Two levers lift a corkscrew's stem, one each side, and a single design has to serve both. From the pivot, a 3.9 mm pin between walls 7 mm apart that close in by 1.2 degrees each towards the stem, the stem's axis is 18.7 mm away; it has rings 10.7 mm across on a 5.9 mm core at 6.5 mm pitch, 2.1 mm thick at the rim, and with the lever hanging 4.2 degrees off vertical a groove's centre is 1.95 mm above the pivot. The lever swings up 136.5 degrees from there and puts 225 N on a ring from a hand pressing with up to 70 N about 72 mm out, where it carries a soft grip, 8.9 mm thick at its inner end and 7.4 mm at its tip, that must not slip off; the table is 93.8 mm below the pivot, wine and water get on it, and 200,000 are needed a year.

A ring pitch of 6.5 mm and a pivot 18.7 mm from the axis suit a sector of 14 teeth to the circle, with a pitch radius of 14.5 mm. Eight teeth cover the swing. Their tips, at 15.2 mm radius, clear the stem's core by 0.55 mm.

The arm is a plated zinc die casting, parted in its middle plane, so the teeth come finished from the die and the piece can be turned over for the other side. Teeth are 6 mm thick and about 3.5 mm wide at the root: 225 × 4.2 / 12.3 = 77 MPa, against a yield of about 220 MPa. Root fillets are 0.9 mm.

Low bosses round the 4 mm bore take up the slot's width there to 0.4 mm of play. Beyond the blade a tapering tang runs to 86 mm inside the grip. Three slots, 8 x 3.5 mm, let the grip's material join through it.

CAD program (CadQuery, mm):

```python
"""Arm, along x from its pivot, with y outward from the stem. pivot_z and top_ring_z are above the table, with the arm arm_lean degrees off vertical."""

import math
import cadquery as cq

pivot_z = 93.8
slot_w = 7  # at the pivot
die_draft, core_draft = 1.5, 1.2
ring_pitch = 6.5
top_ring_z = 127
arm_lean = 22
teeth_round, tip_r, root_r, tooth_tip_w, tooth_root_w = 14, 15.2, 11, 2.3, 3.7
tooth_fillet = 0.9
teeth = 8
arm_t, hub_d, hub_play = 6, 8, 0.4
# the two corners at x = 36 fall away with the cuff
blade_corners = [(0, 0), (0.5, 10.3), (2.1, 15, 0.6), (6.8, 13.7, 10), (15, 7.6, 11),
                 (36, 11.4, 0.5), (36, -3.6, 0.5), (0, -6.4)]
crease_at, crease_angle = (22, 1.8), -52
step_l, step_h, step_slope = 0.7, 0.7, 3  # past the crease the blade steps up, then swells to the grip
arm_edge_r = 0.4
cuff_at, cuff_r = (56, 14.5), 28  # the arc on which the grip meets the blade
tang_t, handle_taper = 6, 0.7  # tang and grip thin by this angle from their thickness at x = 0
tang_corners = [(27, -2.4), (86, -2.2, 1.5), (86, 1.8, 1.5), (58, 6.8, 150), (27, 8.8)]
key_places, key_l, key_w = [(42, 2.7), (54, 2.1), (66, 1.2)], 8, 3.5  # slots through which the grip is moulded
grip_t = 9.6
pin_d = 4
tooth_step = 360 / teeth_round
lift_per_degree = ring_pitch / tooth_step
first_tooth = 270 - arm_lean - (top_ring_z + ring_pitch / 2 - pivot_z) / lift_per_degree  # in mesh with the rings

origin, up = cq.Vector(0, 0, 0), cq.Vector(0, 0, 1)


def tan(degrees):
    return math.tan(math.radians(degrees))


def outline(corners):
    """A face through corners (x, y) or (x, y, radius)."""
    if sum(a[0] * b[1] - a[1] * b[0] for a, b in zip(corners, corners[1:] + corners[:1])) < 0:
        corners = corners[::-1]
    face = cq.Face.makeFromWires(cq.Wire.makePolygon([cq.Vector(c[0], c[1], 0) for c in corners], close=True))
    for x, y, radius in (c for c in corners if len(c) == 3):
        corner = min(face.Vertices(), key=lambda v: math.hypot(v.X - x, v.Y - y))
        face = face.fillet2D(radius, [corner])
    return face


def drafted(face, height):
    """A solid that narrows upwards from a face whose lines and arcs all meet tangentially."""
    inset = height * tan(die_draft)
    sides = []
    for edge in face.Edges():
        middle = edge.positionAt(0.5)
        inward = up.cross(edge.tangentAt(0.5))
        probe = middle + inward * 0.01
        if face.distance(cq.Vertex.makeVertex(probe.x, probe.y, probe.z)) > 0.005:
            inward = inward * -1
        if edge.geomType() == "LINE":
            start, end = edge.startPoint(), edge.endPoint()
            lean = inward * inset + up * height
            sides.append(cq.Face.makeFromWires(
                cq.Wire.makePolygon([start, end, end + lean, start + lean], close=True)))
        else:
            centre, radius = edge.arcCenter(), edge.radius()
            spoke = middle - centre
            top_radius = radius + inset if inward.dot(spoke) > 0 else radius - inset
            angle = math.degrees(edge.Length() / radius)
            cone = cq.Solid.makeCone(radius, top_radius, height, centre, up, angle)
            cone = cone.rotate(centre, centre + up, math.degrees(math.atan2(spoke.y, spoke.x)) - angle / 2)
            sides += [f for f in cone.Faces() if f.geomType() == "CONE"]
    rim = [e for side in sides for e in side.Edges() if e.Center().z > height - 0.001]
    top = cq.Face.makeFromWires(cq.Wire.combine(rim, 1e-4)[0])
    return cq.Solid.makeSolid(cq.Shell.makeShell([face, top] + sides))


def handle_face(thickness):
    """The plane of the upper face of tang or grip."""
    return cq.Plane(origin=(0, 0, thickness / 2), xDir=(1, 0, -tan(handle_taper)), normal=(tan(handle_taper), 0, 1))


def make_tang():
    """The blade's end inside the grip, with its slots."""
    blank = cq.Solid.extrudeLinear(outline(tang_corners), up * (tang_t / 2), die_draft)
    above = cq.Workplane(handle_face(tang_t)).rect(200, 100).extrude(tang_t)
    keys = (
        cq.Workplane("XY")
        .pushPoints(key_places)
        .slot2D(key_l, key_w, -3)
        .extrude(tang_t / 2, taper=-2 * die_draft)
    )
    tang = cq.Workplane(obj=blank).cut(above).faces(">Z").edges().fillet(0.6).cut(keys)
    return tang.union(tang.mirror("XY"))


def make_arm_casting():
    crease = cq.Vector(math.cos(math.radians(crease_angle)), math.sin(math.radians(crease_angle)), 0)
    hub_t = slot_w - hub_d * tan(core_draft) - hub_play

    root = cq.Face.makeFromWires(cq.Wire.makeCircle(root_r, origin, up))
    tooth = outline([(root_r - 0.4, -tooth_root_w / 2), (tip_r, -tooth_tip_w / 2, 0.6),
                     (tip_r, tooth_tip_w / 2, 0.6), (root_r - 0.4, tooth_root_w / 2)])
    comb = [tooth.rotate(origin, up, first_tooth + i * tooth_step) for i in range(teeth)]
    plan = outline(blade_corners).fuse(root, *comb).clean().Faces()[0]
    plan = plan.fillet2D(tooth_fillet, [v for v in plan.Vertices() if abs(math.hypot(v.X, v.Y) - root_r) < 0.01])

    cuff = cq.Solid.makeCone(cuff_r, cuff_r + grip_t / 2 * tan(die_draft), grip_t / 2, cq.Vector(*cuff_at, 0), up)
    step_plane = cq.Plane(origin=(*crease_at, 0), xDir=up.cross(crease), normal=crease)
    step = cq.Solid.extrudeLinear(
        outline([(-50, arm_t / 2), (0, arm_t / 2, 0.5), (step_l, arm_t / 2 + step_h),
                 (20, arm_t / 2 + step_h + 20 * tan(step_slope)), (20, grip_t), (-50, grip_t)]),
        up * 100,
    ).moved(cq.Location(cq.Vector(0, 0, -50))).moved(step_plane.location)
    arm = cq.Workplane(obj=drafted(plan, grip_t / 2)).cut(cuff).cut(step)

    def along_crease(edge):
        return edge.geomType() == "LINE" and edge.tangentAt(0.5).cross(crease).Length < 1e-5

    rim = [e for e in arm.edges().vals() if e.BoundingBox().zmin > 0.1 and not along_crease(e)]
    arm = arm.newObject(rim).fillet(arm_edge_r)

    hub = cq.Workplane("XY", origin=(0, 0, arm_t / 2)).circle(hub_d / 2).extrude((hub_t - arm_t) / 2, taper=30)
    arm = arm.union(hub)
    return arm.union(arm.mirror("XY")).union(make_tang())


pin_hole = cq.Workplane("XY").circle(pin_d / 2).extrude(slot_w, both=True)

result = make_arm_casting().cut(pin_hole)
```
